- Rolls between a drive pin and the holes of two cycloidal discs, and so passes the discs' slow turn to the output.
- Pin: 8.025 mm ±0.003, hardened; eight of them on a circle of 33 mm radius.
- Discs: two, each 8 mm thick, 0.2 mm apart, with holes of 13.4 mm. They circle with a throw of 1.2 mm, half a turn apart.
- Space along the pin: 16.6 mm between two flat faces.
- Peak torque of the joint: 300 N m.
- Play at the rollers may add 4 arcmin of lost motion to the joint.
- It runs in gear oil.
- Eight to a robot, so 3,200 a year.

One roller can serve both discs. They touch it on opposite sides and move in opposite directions, so both turn it the same way. It is therefore a single sleeve, 16.2 mm long, with 0.4 mm of end play.

The hole less twice the throw leaves 13.4 − 2.4 = 11 mm, and I grind the outside to 10.995. The bore is 8.041 mm, which gives 0.016 mm of play on the pin. Together that is 0.021 / 33, or 2.2 arcmin. With both ground sizes held to ±0.003 mm, the play on the pin stays between 0.010 and 0.022: enough for oil, and inside the allowance.

At the peak each disc passes on 150 N m. It pushes on only half of the rollers at a time, and hardest where the lever is longest, so the busiest roller carries 4 × 150 / (8 × 0.033) = 2.3 kN, through a wall of only 1.5 mm. So it is 100Cr6, turned, hardened to 60 HRC and ground inside and out.

The model, in build123d:

```python
"""Small drive roller."""

import math
from dataclasses import dataclass
from build123d import *

DRIVE_OVERSIZE = {20: 0.038, 12: 0.03, 8: 0.025}  # ISO 286 s4, by diameter: the middle of a band of 0.006 at most


@dataclass(frozen=True)
class Motor:
    """A bought servo motor with brake and resolver, its flange and shaft made to order; its face is z = 0 and its shaft points to +z."""
    name: str
    square: float
    lengths: tuple  # flange, stator, brake, resolver
    spigot: float
    bolt_circle: float
    screw: tuple  # size, length
    shaft: tuple  # diameter, length, key
    rotor: tuple  # diameter, length
    grams: tuple  # stator, rotor, brake, resolver
    rating: str

    @property
    def spots(self):
        return ring_of(self.bolt_circle / 2, 4, 45)

    @property
    def socket(self):
        return front(self.square / 4, z=self.lengths[3] / 2 - sum(self.lengths))


SMALL_MOTOR = Motor("Small", 58, (8, 88, 30, 24), 40, 63, (4, 16), (9, 24, 3), (30, 60), (1100, 300, 270, 80),
                    "0.55 kW, 1.5 N m, peak 4.5 N m, 5000 rpm, with shaft seal, resolver and 24 V brake 2 N m")


@dataclass(frozen=True)
class Stop:
    """The end stop of a joint: a hoop round the clamp ring, keyed to it on one side and met by a dog on the other."""
    radius: float  # of the dog's path
    seat: float  # radius of the clamp ring inside the hoop
    band: tuple  # the hoop's section: width, thickness
    key: tuple  # its dovetail: width, depth
    dowel: tuple  # through clamp ring and pin ring into the casting: diameter, length


@dataclass(frozen=True)
class Module:
    """A hollow cycloidal joint. Its output face is z = 0, and its motor lies toward +x and -z."""
    name: str
    motor: Motor
    main: tuple  # crossed roller bearing: bore, outside, width
    flange: tuple  # output flange: diameter, thickness
    seal: tuple  # output seal: bore, outside, width
    outer: float
    spigot: float
    well: tuple  # counterbore of the casting: diameter, thickness of its floor
    mount: tuple  # screws into the casting: radius, size, length
    clamp: tuple  # screws of the clamp ring: size, length
    link: tuple  # screws through the link: size, length, thickness of the link, its centre hole
    pressure_ring: float  # thickness of the steel under their heads
    keeper: tuple  # screws of the output flange: radius, size, length
    hub_dowel: tuple  # four between output flange and hub: radius, diameter, length
    case: tuple  # screws of the gear case: radius, size, length, count
    rim: tuple  # the hub's shoulder: diameter, thickness
    lobes: int
    throw: float
    pins: tuple  # ring pins: radius, diameter
    drive: tuple  # drive pins: radius, diameter, length, roller's diameter
    disc: float  # thickness
    cam: tuple  # needle bearing: bore, outside
    journal: tuple  # bearings of the eccentric shaft
    key: int
    tube: tuple  # bore, outside
    tube_seal: tuple
    gear: tuple  # module, teeth of the wheel, teeth of the pinion, width
    length: float  # to the motor's face
    dowel: int
    stop: Stop = None

    @property
    def z_clamp(self):
        return -self.flange[1]

    @property
    def z_brim(self):
        return self.z_clamp + self.stop.band[1] + HOOP_END_PLAY

    @property
    def z_seat(self):
        return self.z_clamp - self.main[2]

    @property
    def z_hub(self):
        return self.z_seat - self.rim[1]

    @property
    def z_plate(self):
        return self.z_hub - 2 * self.disc - 3 * END_PLAY

    @property
    def z_case(self):
        return self.z_plate - THRUST_PLATE - CASE_SPIGOT

    @property
    def z_gear(self):
        return self.z_case - GEAR_ROOF

    @property
    def z_floor(self):
        return self.z_gear - self.gear[3] - GEAR_GAP

    @property
    def ring_bore(self):
        return 2 * self.pins[0] - self.pins[1] + 4 * self.throw + 0.8

    @property
    def offset(self):
        return self.gear[0] * (self.gear[1] + self.gear[2]) / 2

    @property
    def mount_spots(self):
        return ring_of(self.mount[0], 12, 15)[1:-1]

    @property
    def link_spots(self):
        return ring_of(self.drive[0], DRIVE_PINS, 180 / DRIVE_PINS)

    @property
    def clamp_spots(self):
        return [polar(self.mount[0], way * angle) for angle in CLAMP_SCREWS for way in (1, -1)]

    @property
    def case_spots(self):
        radius, _, _, count = self.case
        return [polar(radius, 180 + CASE_ARC * (k / (count - 1) - 0.5)) for k in range(count)]

    @property
    def hub_dowel_spots(self):
        return ring_of(self.hub_dowel[0], 4, 180 / DRIVE_PINS)

    @property
    def seat_dowel_spots(self):
        return ring_of(self.mount[0], 2, 90)


SMALL = Module("Small", SMALL_MOTOR, main=(80, 120, 16), flange=(90, 15), seal=(90, 110, 7), outer=162, spigot=138, well=(186, 18),
               mount=(74.5, 5, 30), clamp=(4, 12), link=(6, 45, 14, 46), pressure_ring=5, keeper=(24, 4, 16), hub_dowel=(25, 5, 20),
               case=(65, 4, 35, 6), rim=(92, 4),
               lobes=20, throw=1.2, pins=(56, 6), drive=(33, 8, 30, 11), disc=8, cam=(40, 48), journal=(35, 47, 7), key=3,
               tube=(21, 25), tube_seal=(25, 35, 7), gear=(1, 90, 20, 8), length=86, dowel=6)
END_PLAY, THRUST_PLATE, CASE_SPIGOT, GEAR_GAP, GEAR_ROOF = 0.2, 2, 4, 2, 5
DRIVE_PINS = 8
CLAMP_SCREWS, CASE_ARC = (25, 120), 275  # angles to each side of the motor; the arc that the gear case's screws span, opposite it
ROLLER_PLAY = 0.016
ROLLER_SLACK = 0.005
HOOP_END_PLAY = 0.5


def facing(origin, normal, across):
    """A work plane whose z looks out of the piece."""
    return Plane(origin=origin, z_dir=normal, x_dir=across)


def front(y, x=0, z=0):
    return facing((x, y, z), (0, 1, 0), (-1, 0, 0))


def polar(radius, angle):
    return radius * math.cos(math.radians(angle)), radius * math.sin(math.radians(angle))


def ring_of(radius, count, start=0):
    return [polar(radius, start + 360 * k / count) for k in range(count)]


def chamfered(profile):
    """The corners (r, z) of a turned profile; a third figure chamfers its corner."""
    out = []
    for before, here, after in zip([profile[-1], *profile], profile, [*profile[1:], profile[0]]):
        for other in (before, after) if len(here) > 2 else ():
            share = here[2] / math.dist(here[:2], other[:2])
            out.append((here[0] + (other[0] - here[0]) * share, here[1] + (other[1] - here[1]) * share))
        if len(here) == 2:
            out.append(here)
    return out


def turned(profile, plane=Plane.XY):
    """A solid of revolution about the plane's z."""
    with BuildPart() as solid:
        with BuildSketch(Plane.XZ):
            with BuildLine():
                Polyline(*chamfered(profile), close=True)
            make_face()
        revolve(axis=Axis.Z)
    return plane.location * solid.part


def sleeve(bore, outer, z0, z1, edge=0):
    return [(*p, edge) if edge and p[0] else p for p in ((bore / 2, z0), (outer / 2, z0), (outer / 2, z1), (bore / 2, z1))]


def roller_profile(m):
    return sleeve(m.drive[1] + DRIVE_OVERSIZE[m.drive[1]] + ROLLER_PLAY, m.drive[3] - ROLLER_SLACK, 0, 2 * m.disc + END_PLAY, 0.3)


m = SMALL

result = turned(roller_profile(m))
```
